Small part, simple job: stop a line from catching on the end of a bar.

A stainless band, 200 mm wide and 712 across, wraps an underwater vehicle's hull. On each side a 14 mm round bar is welded flat along it, parallel to the hull. Its cut front end stops 22.1 mm behind the band's front edge and would hook any rope that slides aft. Your part stands on the band in front of that end and covers it. It may not overhang the band's edge. A rope can pull on it with 200 N. Sea water and paint-free steel all round; twelve a year.

A round post sheds a rope to either side whichever way it comes, so I turn a plain stud from 316 bar and part it off. The steel matches band and bar, which lets it be welded to both.

At 22 mm across it fills the space between the bar's end and the band's edge. At 20 mm high it stands 6 mm above the 14 mm bar, so a rope that rides over it drops onto the bar behind its cut end. The top edge is rounded to 6 mm and leaves nothing sharp to hold or fray a line.

The base stays flat. On a band 712 mm across the gap under its rim is less than 0.3 mm, which the weld fills. At 200 N on its top the stud bends with 4 N·m, about 4 MPa.

The model, in build123d:

```python
"""Guard stud. Caps a guard bar's front end, so that no line snags on it."""

from build123d import *

GUARD_STUD_D = 22
GUARD_STUD_HIGH = 20


def outline(*points, plane=Plane.XY):
    """A closed sketch through (u, v) points; (u, v, radius) arrives on an arc, clockwise if the radius is positive."""
    with BuildSketch(plane) as sketch:
        with BuildLine():
            pairs = zip(points, points[1:] + points[:1])
            add([RadiusArc(a[:2], b[:2], b[2], mode=Mode.PRIVATE) if len(b) > 2 else Edge.make_line(a[:2], b[:2]) for a, b in pairs])
        make_face()
    return sketch.sketch


def turn(*points):
    """Revolves an outline of (radius, z) points about Z."""
    revolve(outline(*points, plane=Plane.XZ), Axis.Z)


r = GUARD_STUD_D / 2
with BuildPart() as part:
    turn((0, 0), (r, 0), (r, GUARD_STUD_HIGH - 6), (r - 6, GUARD_STUD_HIGH, -6), (0, GUARD_STUD_HIGH))

result = part.part
```
